On a flat guitar headstock the thin strings leave the nut at too small an angle and can jump out of their grooves. Design the small piece that holds a pair of them down.

Datum is the axis of its 2.2 mm screw, at the top of a spacer 4 mm across. The screw's head is 4.2 across. The two strings pass under the piece parallel to each other, 7 mm apart, touching the plane of the datum. One pair is centred on the screw; the other sits 0.5 mm to one side. The thickest string is 0.61 mm. At the worst the pair pushes up with 30 N, up to 17 N from one string, and the strings slide along the piece whenever the guitar is tuned or its tremolo is used. They must not escape sideways. Bare hands and sweat reach it. Two per guitar, so 8,000 a year.

A strip of stainless 304, 0.6 mm thick and 6 mm wide, does the job without plating that strings could wear through. At 8,000 a year it is pierced and blanked in one stroke, its ends are formed on a multi-slide, and it is tumbled smooth.

The flat is 8.4 mm long, 4.2 mm each side of the screw. The off-centre pair has a thin string 4 mm out, so it still lies under the flat. Beyond that each end turns down 45° and reaches about 1.2 mm below the flat, which fences in even the 0.61 mm string.

The worst string pushes with 17 N, at most 1.9 mm outside the screw's head. That gives 17 × 1.9 / 0.36 = 90 MPa, well inside the steel's yield. The 2.4 mm hole clears the screw.

The model, in FreeCAD:

```python
"""String guide. Drawn upside down: the wings turn toward the headstock.

The screw's head bears on the face at z = 0; the datum, the spacer's top, lies at z = 0.6.
"""

import math

import FreeCAD as App
import Part
from FreeCAD import Vector

GUIDE_W, GUIDE_T, GUIDE_FLAT, GUIDE_WING, GUIDE_BEND, GUIDE_R, GUIDE_HOLE = 6, 0.6, 8.4, 1.5, 45, 0.6, 2.4

bend = math.radians(GUIDE_BEND)
outer_r = GUIDE_R + GUIDE_T


def bend_point(r, angle):
    """Point on the bend at radius r, angle from its start."""
    return Vector(GUIDE_FLAT / 2 + r * math.sin(angle), -GUIDE_W / 2, outer_r - r * math.cos(angle))


wing = Vector(GUIDE_WING * math.cos(bend), 0, GUIDE_WING * math.sin(bend))
outer = [bend_point(outer_r, a) for a in (0, bend / 2, bend)]
inner = [bend_point(GUIDE_R, a) for a in (bend, bend / 2, 0)]
bottom = Vector(0, -GUIDE_W / 2, 0)
top = Vector(0, -GUIDE_W / 2, GUIDE_T)

profile = Part.Wire([
    Part.LineSegment(bottom, outer[0]).toShape(),
    Part.Arc(*outer).toShape(),
    Part.LineSegment(outer[2], outer[2] + wing).toShape(),
    Part.LineSegment(outer[2] + wing, inner[0] + wing).toShape(),
    Part.LineSegment(inner[0] + wing, inner[0]).toShape(),
    Part.Arc(*inner).toShape(),
    Part.LineSegment(inner[2], top).toShape(),
    Part.LineSegment(top, bottom).toShape(),
])

half = Part.Face(profile).extrude(Vector(0, GUIDE_W, 0))
guide = half.fuse(half.mirror(Vector(0, 0, 0), Vector(1, 0, 0))).removeSplitter()
guide = guide.cut(Part.makeCylinder(GUIDE_HOLE / 2, GUIDE_T + 2, Vector(0, 0, -1)))

result = guide
Part.show(result)
```
